This part carries a mains transformer's windings on its core and holds its terminals.

Datum: core centre; y along the coil, z through the stack.

- Core tongue 25.4 (x) x 26 mm (z), a stack of sheets. Window 38.1 mm long; outer legs start at x = ±25.4.
- Tapes: 0.2 mm on each end face, 0.5 mm round the rims.
- Mains winding: 29.1 mm long, 5.1 mm high, 3 mm from the flanges. Film, a second winding and tape bring the build to 9.2 mm.
- Four sleeved wires at 1 mm pitch leave at the -y end, x = 0. Leads cross the +y end at x = ±7, 23.7 mm from the axis.
- Five terminals at the +y end: x = -14, 0, 14 on the -z face, x = ±9.5 on the +z face. Shanks 5 x 0.8 x 5.8 mm, 5.6 mm over barbs, enter along z from 20.7 mm off the axis. Each takes 70 N along y.
- 130 °C, flame retardant; 100,000 a year.

Heat, flame and barbed terminals point to PA6-GF30 V0, injection moulded. The halves part along z, and a slide at each end forms half the bore.

The bore is 25.8 x 26.8 mm at its middle and widens outward. The body is 37.3 mm long, so with its tapes it keeps 0.4 mm of play in the window. Flanges of 48.8 x 50.2 mm leave 1 mm to each outer leg for tape.

Low cheeks, 5.1 mm high, hold the mains winding 3 mm off the flanges. At each end, four webs on each z face tie cheek to flange and carry the film's edge.

The terminal pockets stand outside the far flange, along the mould's pull. They measure 5.1 x 0.75 mm at the floor, so shank and barbs press in. A 1.4 mm outer wall takes the pull, and a 1.1 mm floor parts the shank from the core.

At the near end each z face has a slot 4 mm wide, and the wires leave through one of them. Shallow notches pass the leads at the far end.

The part in build123d (millimetres):

```python
"""Bobbin."""

from math import radians, tan
from build123d import *

TONGUE = 25.4
LAYERS = 50
SHEET_PITCH = 0.52  # with coat and burr: a stacking factor of 0.96
LEG = TONGUE / 2  # also the yoke's and the window's width
WINDOW_L = 1.5 * TONGUE
STACK = LAYERS * SHEET_PITCH
BOBBIN_L, FLANGE_W = WINDOW_L - 0.8, TONGUE + 2 * LEG - 2  # taped, it has 0.4 of end play, so the core's joints shut
FLANGE_H, FLANGE_R, FLANGE_T = 50.2, 11, 1.1
TONGUE_PLAY, STACK_PLAY = 0.4, 0.8
BORE_R, TUBE_WALL, TUBE_R, ROOT_R, DRAFT = 0.4, 1.1, 1.2, 0.3, 0.5
CHEEK_T, WEB_T, WEB_PITCH, WEBS = 1.4, 1, 8, 4  # a low cheek at each end of the primary, webbed to its flange
LEAD_SLOT, LEAD_SLOT_Z, NOTCH_W = 4, 17, 4
BORE_W, BORE_H = TONGUE + TONGUE_PLAY, STACK + STACK_PLAY
TUBE_W, TUBE_H = BORE_W + 2 * TUBE_WALL, BORE_H + 2 * TUBE_WALL
COIL_L = BOBBIN_L - 2 * FLANGE_T
FLANGE_Y = (BOBBIN_L - FLANGE_T) / 2
INNER_BUILD, OUTER_BUILD, BARRIER_T, SECONDARY_BUILD, COVER_T = 3.1, 2, 0.3, 3.6, 0.2
PRIMARY_MARGIN = 3
OVER_PRIMARY = INNER_BUILD + OUTER_BUILD
OVER_BARRIER = OVER_PRIMARY + BARRIER_T
OVER_COIL = OVER_BARRIER + SECONDARY_BUILD
OVER_COVER = OVER_COIL + COVER_T
PRIMARY_L = COIL_L - 2 * PRIMARY_MARGIN
COIL_Z = TUBE_H / 2 + OVER_COVER
TAB_T = 0.8
TAB_BEND_R = 0.8
TAB_Z = 21.5
SECONDARY_PITCH = 19
PRIMARY_PITCH = 14  # 6.5 between the tabs
SECONDARY_XS = (-SECONDARY_PITCH / 2, SECONDARY_PITCH / 2)
PRIMARY_XS = (-PRIMARY_PITCH, 0, PRIMARY_PITCH)  # common, 230 V, 460 V
POCKET_W, POCKET_T, POCKET_L, POCKET_WALL, POCKET_FLOOR = 5.1, 0.75, 6, 1.4, 1.1
POCKET_Z = TAB_Z - TAB_BEND_R
LEAD_X = PRIMARY_PITCH / 2  # the leads cross the far flange here, through a notch on each side


def drafted_outline(width, height, radius):
    """A rounded rectangle whose sides lean in from the parting line."""
    x, y = width / 2, height / 2
    tip = x - y * tan(radians(DRAFT))
    with BuildSketch() as outline:
        Polygon((x, 0), (tip, y), (-tip, y), (-x, 0), (-tip, -y), (tip, -y), align=None)
        fillet(outline.vertices().filter_by(lambda corner: abs(corner.Y) > radius), radius)
    return outline.sketch


def bobbin_bore():
    """Half the tunnel for the tongue, widening toward +y."""
    with BuildPart() as bore:
        for y in (0, BOBBIN_L / 2):
            flare = 2 * y * tan(radians(DRAFT))
            with BuildSketch(Plane.XZ.offset(-y)):
                RectangleRounded(BORE_W + flare, BORE_H + flare, BORE_R)
        loft()
    return bore.part


def pocket_mouths():
    """On the far flange's outer face, z pointing out of the pocket."""
    return [Pos(x, BOBBIN_L / 2) * Rot(0, turn, 0) * Pos(0, 0, POCKET_Z)
            for turn, xs in ((180, PRIMARY_XS), (0, SECONDARY_XS)) for x in xs]


def pocket_core():
    """The blade that cores a pocket, widening from its floor to beyond the flange's rim."""
    with BuildPart() as core:
        with BuildSketch(Plane((0, TAB_T / 2, -POCKET_L))):
            Rectangle(POCKET_W, POCKET_T)
        extrude(amount=FLANGE_H, taper=-DRAFT)
    return core.part


on_floor, under_mouth = (Align.CENTER, Align.CENTER, Align.MIN), (Align.CENTER, Align.MIN, Align.MAX)
rim, lean = FLANGE_H / 2, FLANGE_H / 2 * tan(radians(DRAFT))
cheek_h = TUBE_H + 2 * OVER_PRIMARY
with BuildPart() as bobbin:
    # Flange and cheek, their faces drafted toward the rim
    with BuildSketch(Plane.XZ.offset(-BOBBIN_L / 2)):
        add(drafted_outline(FLANGE_W, FLANGE_H, FLANGE_R))
    extrude(amount=FLANGE_T)
    with BuildSketch(Plane.XZ.offset(-PRIMARY_L / 2)):
        add(drafted_outline(TUBE_W + 2 * OVER_PRIMARY, cheek_h, TUBE_R + OVER_PRIMARY))
    extrude(amount=-CHEEK_T)
    with BuildSketch(Plane.YZ):
        for a, b in ((0, PRIMARY_L / 2), (PRIMARY_L / 2 + CHEEK_T, COIL_L / 2)):
            Polygon((a, 0), (a - lean, -rim), (b + lean, -rim), (b, 0), (b + lean, rim), (a - lean, rim), align=None)
    extrude(amount=FLANGE_W, both=True, mode=Mode.SUBTRACT)
    # Tube, and the webs that brace the flange and carry the barrier's edge
    with BuildSketch(Plane.XZ):
        add(drafted_outline(TUBE_W, TUBE_H, TUBE_R))
    extrude(amount=-BOBBIN_L / 2)
    fillet(bobbin.edges(Select.NEW).filter_by_position(Axis.Y, PRIMARY_L / 2, FLANGE_Y), ROOT_R)
    with BuildSketch(Plane.XY.offset(TUBE_H / 2)):
        with Locations((0, (COIL_L - PRIMARY_MARGIN + CHEEK_T) / 2)), GridLocations(WEB_PITCH, 0, WEBS, 1):
            Rectangle(WEB_T, PRIMARY_MARGIN)
    mirror(extrude(amount=OVER_PRIMARY, taper=DRAFT), about=Plane.XY)
    add(bobbin_bore(), mode=Mode.SUBTRACT)
    mirror(about=Plane.XZ)
    # Lead slots in the near cheek and flange, and notches in the far flange
    with Locations(Rot(0, 0, 0), Rot(0, 180, 0)):
        with Locations((0, -(PRIMARY_L + CHEEK_T) / 2, TUBE_H / 2), (0, -FLANGE_Y, LEAD_SLOT_Z)):
            Box(LEAD_SLOT, 2 * FLANGE_T, LEG, align=on_floor, mode=Mode.SUBTRACT)
        with Locations((-LEAD_X, FLANGE_Y, COIL_Z), (LEAD_X, FLANGE_Y, COIL_Z)):
            Box(NOTCH_W, 2 * FLANGE_T, LEG, align=on_floor, mode=Mode.SUBTRACT)
    # Pockets for the tabs
    with Locations(*pocket_mouths()):
        Box(POCKET_W + 2 * POCKET_WALL, TAB_T + POCKET_WALL, POCKET_L + POCKET_FLOOR, align=under_mouth)
        add(pocket_core(), mode=Mode.SUBTRACT)

result = bobbin.part
```
